A 16 mm pivot pin for two sprung wheel cranks passes crosswise through a sealed steel box beam, 50 mm wide with 3 mm walls, on an underwater crawler. Something must line the beam's two 25 mm holes, guide the pin, and stop the beam from being squeezed when a sleeve of 22 mm outside diameter is clamped against each side with about 10 kN. The wheels push up on the pin with up to 5 kN, the beam must stay dry at 30 m, its sides must end flush, and 120 are required yearly.

The clamp would press in 3 mm walls, so a solid strut has to run from one side of the beam to the other. This is a turned bar, 50 mm long and 24.96 mm across, which slides into both holes. With its bore finished to 16 mm the section is 288 mm², so 10 kN gives 35 MPa. The end faces bear more: the sleeve's edges are broken, so it touches only a ring from 17 to 20.9 mm across. That is 116 mm² and 86 MPa, still well below the 235 MPa at which S235 yields.

Each end has a 2 mm chamfer. The weld lies in it and is dressed flush, so the clamped sleeve finds a flat face. The two welds also seal the beam round the pin. S235 matches the beam for welding.

Welding pulls the bore out of true, so it is reamed afterwards, straight through. The pin then bears over the full 50 mm: 5,000 / (16 × 50) = 6 MPa. A bore turned to its finished 16 mm would leave the reamer no metal to true it with. It is therefore turned to 15.7 mm, and the reamer takes the last 0.3 mm after welding.

CAD program (CadQuery, mm):

```python
"""Pivot boss."""

import cadquery as cq

BEAM = (50, 50, 3)
BUSH_D = 25
PIVOT_PIN_D = 16

BOSS_R, WELD_CHAMFER = BUSH_D / 2 - 0.02, 2
TURNED_BORE = PIVOT_PIN_D - 0.3  # reamed to the pin's 16 after welding

result = (
    cq.Workplane("XY")
    .circle(BOSS_R)
    .extrude(BEAM[1])
    .faces("<Z or >Z")
    .edges()
    .chamfer(WELD_CHAMFER)
    .faces(">Z")
    .workplane()
    .hole(TURNED_BORE)
)
```
